The wrist body of a robot arm tilts in a fork and carries the tool's reducer. Take the wrist centre as datum, with the tilting axis along y and the tool axis along x. The fork's faces, 83 mm across, are at y = 31.5 and −28 mm; beyond them, where the neck swings, its cheeks stand back to 35.5 mm on either side, and behind the wrist it leaves a radius of 45 mm. From the left, the tilting reducer's output, 44 mm across, bears at y = 15 with five M4 threads on a 28 mm circle and two slots for 3 mm pins on a 30 mm circle, inside a 54 x 68 x 6 mm seal. From the right comes a trunnion that seats at y = −22.5, with an O-ring in a 50 mm recess, a 36 mm nose and six M3 on a 42 mm circle; a pair of mitre gears meets at the centre. The tool reducer seats at x = 56, its 50 mm body reaching 20 mm back and a 20 mm nose 16 mm further; eight M3 on a 57 mm circle hold it. Loads are 43 N m in tilt and 30 N m at the tool. Gears and reducers need regreasing. Coolant splashes it; 1,000 a year.

Two crossing bores take up most of this piece. It is sand cast in A356 round one core that leaves them rough, and machining then finishes the seats.

On the left the body is 85 mm in diameter, which keeps 8.5 mm of wall round the seal, save for a short strip in front, where the tool reducer's bore comes within 1.5 mm of its seat; the rest of the barrel is 79 mm. The neck toward the tool widens to 67 mm, enough for the reducer's 50 mm body and the threads outside it. Nearer the barrel it is faced at y = −26.5 to clear the fork, which leaves only 1.5 mm of wall beside that body; 43 N m of tilt bends the section there with about 5 MPa, and least on that side; the tool's 30 N m shears the thin wall itself with about 4 MPa.

A 4 mm web separates the tilting reducer from the gear room, and the output's screws pass through it. They can only be tightened from the right, before the trunnion closes that side. Five M4 heads on a 28 mm circle reach 35 mm across, so the 36 mm bore for the trunnion's nose just lets them in. Two 3 mm pins in the web help to carry the torque.

Two plugged M5 grease ports on top serve the gears and the tool reducer. The gears' port also feeds the tilting reducer, through the 12 mm hole that the core leaves in the web. Two vents underneath are opened while greasing, so that pressure cannot push out the seals. The gear room's is plugged again once grease shows there; slow pumping then drives the rest through the tilting reducer to the other vent, which lies past it.

The part in CadQuery (millimetres):

```python
"""Wrist body."""

import math
import cadquery as cq

PITCH = {3: 0.5, 5: 0.8}  # ISO 261 coarse
CLEARANCE = {4: 4.5}  # ISO 273
DRILL_POINT = 140
PIN_GRIP = 0.02  # off a through hole, where only the fit keeps a pin in
LEAD_IN = 0.5
TICK, TICK_DEPTH, ZERO_TICK, SIDE_TICK = 1, 1, 5, 2.5  # engraved mastering marks: width, depth, lengths
SCALE_PITCH = 2.5
MARK_ANGLE = 60

J5_BODY, J5_OUTPUT = 54, (44, 26)  # diameter; diameter, face
J6_BODY = (50, 20)  # diameter, below the flange
GREASE_WAY = 4.2  # to the mitre gears and both reducers, and out at the vents
SUPPORT_BEARING = (50, 65, 7)
J5_SEAL = (54, 68, 6)

FOREARM_SEAM_Y = 41
WRIST_END = 30
WRIST_RIGHT = 26.5
WRIST_D, WRIST_RING, WRIST_STEP = 79, 85, 6
NECK = [(20, 55), (39, 59), (46, 67), (56, 67)]  # x, diameter
NECK_END = NECK[-1][0]
J6_NOSE = (20, 16)  # bearing nose of the J6 reducer: diameter, length
GEAR_ROOM = 36
TRUNNION_SINK = 4
TRUNNION_Y = WRIST_RIGHT - TRUNNION_SINK
J5_OUTPUT_Y = FOREARM_SEAM_Y - J5_OUTPUT[1]
GEAR_PLUG, NECK_PLUG = (4, -1, WRIST_D / 2 - 2), (50, 0, NECK[-1][1] / 2 - 2)
GEAR_VENT, J5_VENT = (0, -6, 2 - WRIST_D / 2), (0, 20.5, 2 - WRIST_RING / 2)  # opened while greasing; the second lies past the J5 reducer


def turned(profile):
    """A profile of (radius, z) turned about z."""
    return cq.Workplane("XZ").polyline(profile).close().revolve(360, (0, 0), (0, 1))


def drill_tip(d):
    return d / 2 / math.tan(math.radians(DRILL_POINT / 2))


def tapped_hole(size, depth):
    """A blind thread with its tapping drill, down from z = 0."""
    drill, full_depth = size - PITCH[size], depth + 2 * PITCH[size]
    return turned([(0, 0), (size / 2, 0), (size / 2, -depth), (drill / 2, -depth),
                   (drill / 2, -full_depth), (0, -full_depth - drill_tip(drill))])


def grease_port(depth):
    """An M5 plug thread under a spot face, with the grease way below."""
    r = GREASE_WAY / 2
    return turned([(0, 3), (4.5, 3), (4.5, 0), (2.5, 0), (2.5, -6), (r, -6),
                   (r, -depth), (0, -depth - drill_tip(GREASE_WAY))])


# Outside
barrel = (
    cq.Workplane("XY")
    .polyline([(0, -WRIST_RIGHT), (WRIST_D / 2, -WRIST_RIGHT), (WRIST_D / 2, WRIST_STEP - 1),
               (WRIST_RING / 2, WRIST_STEP), (WRIST_RING / 2, WRIST_END), (0, WRIST_END)])
    .close()
    .revolve(360, (0, 0), (0, 1))
)
neck = (
    cq.Workplane("XY")
    .polyline([(NECK[0][0], 0), *[(x, d / 2) for x, d in NECK], (NECK_END, 0)])
    .close()
    .revolve(360, (0, 0), (1, 0))
)
left_face = cq.Workplane("XZ", origin=(0, WRIST_END, 0)).circle((WRIST_RING + 1) / 2).extrude(-6)
right_face = cq.Workplane("XZ", origin=(0, -WRIST_RIGHT, 0)).circle((WRIST_RING + 1) / 2).extrude(6)
wrist = barrel.union(neck).cut(left_face).cut(right_face)

# Bores along J5: trunnion recess, gear room, J5 output pilot, reducer room and seal seat
recess_r, gear_r = SUPPORT_BEARING[0] / 2, GEAR_ROOM / 2
pilot_r, room_r, seal_r = J5_OUTPUT[0] / 2, J5_BODY / 2 + 1, J5_SEAL[1] / 2
j5_bores = (
    cq.Workplane("XY")
    .polyline([
        (0, -WRIST_RIGHT),
        (recess_r + LEAD_IN, -WRIST_RIGHT), (recess_r, -WRIST_RIGHT + LEAD_IN), (recess_r, -TRUNNION_Y),
        (gear_r + LEAD_IN, -TRUNNION_Y), (gear_r, -TRUNNION_Y + LEAD_IN), (gear_r, 11),
        (6, 11), (6, J5_OUTPUT_Y),
        (pilot_r, J5_OUTPUT_Y), (pilot_r, WRIST_END - 13 - LEAD_IN), (pilot_r + LEAD_IN, WRIST_END - 13),
        (room_r, WRIST_END - 13), (room_r, WRIST_END - J5_SEAL[2]),
        (seal_r, WRIST_END - J5_SEAL[2]), (seal_r, WRIST_END - LEAD_IN), (seal_r + LEAD_IN, WRIST_END),
        (0, WRIST_END),
    ])
    .close()
    .revolve(360, (0, 0), (0, 1))
)

# Bores along J6: nose way and reducer seat
nose_r, seat_r = (J6_NOSE[0] + 1) / 2, J6_BODY[0] / 2
seat_x = NECK_END - J6_BODY[1] - 0.5
j6_bores = (
    cq.Workplane("XY")
    .polyline([(13, 0), (13, nose_r), (seat_x, nose_r), (seat_x, seat_r),
               (NECK_END - LEAD_IN, seat_r), (NECK_END, seat_r + LEAD_IN), (NECK_END, 0)])
    .close()
    .revolve(360, (0, 0), (1, 0))
)
wrist = wrist.cut(j5_bores).cut(j6_bores)

# J5 output screw holes and pin holes
j5_output = cq.Workplane("XZ", origin=(0, J5_OUTPUT_Y, 0))
screw_holes = j5_output.polarArray(14, 36, 360, 5).circle(CLEARANCE[4] / 2).extrude(5)
pin_points = [(15 * math.cos(math.radians(a)), 15 * math.sin(math.radians(a))) for a in (0, 144)]
pin_holes = (
    cq.Workplane("XZ", origin=(0, J5_OUTPUT_Y, 0))
    .pushPoints(pin_points)
    .circle((3 - PIN_GRIP) / 2)
    .extrude(5)
)
wrist = wrist.cut(screw_holes).cut(pin_holes)

# Trunnion threads and end ring threads
thread = tapped_hole(3, 7).val()
trunnion_threads = (
    cq.Workplane("XZ", origin=(0, -TRUNNION_Y, 0))
    .polarArray(42 / 2, 30, 360, 6)
    .eachpoint(lambda loc: thread.moved(loc), True)
)
end_ring_threads = (
    cq.Workplane("YZ", origin=(NECK_END, 0, 0))
    .polarArray(57 / 2, 22.5, 360, 8)
    .eachpoint(lambda loc: thread.moved(loc), True)
)
wrist = wrist.cut(trunnion_threads).cut(end_ring_threads)

# Grease ports on top, vents below
wrist = (
    wrist
    .cut(grease_port(22).translate(GEAR_PLUG))
    .cut(grease_port(10).translate(NECK_PLUG))
    .cut(grease_port(22).rotate((0, 0, 0), (1, 0, 0), 180).translate(GEAR_VENT))
    .cut(grease_port(14).rotate((0, 0, 0), (1, 0, 0), 180).translate(J5_VENT))
)

# J5 zero mark, the middle of a scale of five
rise = 0.5
mark_x, mark_z = math.cos(math.radians(MARK_ANGLE)), math.sin(math.radians(MARK_ANGLE))
mark_r = WRIST_RING / 2 + rise
rim = cq.Plane(origin=(mark_r * mark_x, WRIST_END - 3.5, mark_r * mark_z), xDir=(0, 1, 0), normal=(mark_x, 0, mark_z))
zero_mark = cq.Workplane(rim).slot2D(ZERO_TICK + TICK, TICK).extrude(-rise - TICK_DEPTH)
scale = (
    cq.Workplane(rim)
    .pushPoints([(0, k * SCALE_PITCH) for k in (-2, -1, 1, 2)])
    .slot2D(SIDE_TICK + TICK, TICK)
    .extrude(-rise - TICK_DEPTH)
)
wrist = wrist.cut(zero_mark).cut(scale)

result = wrist
```
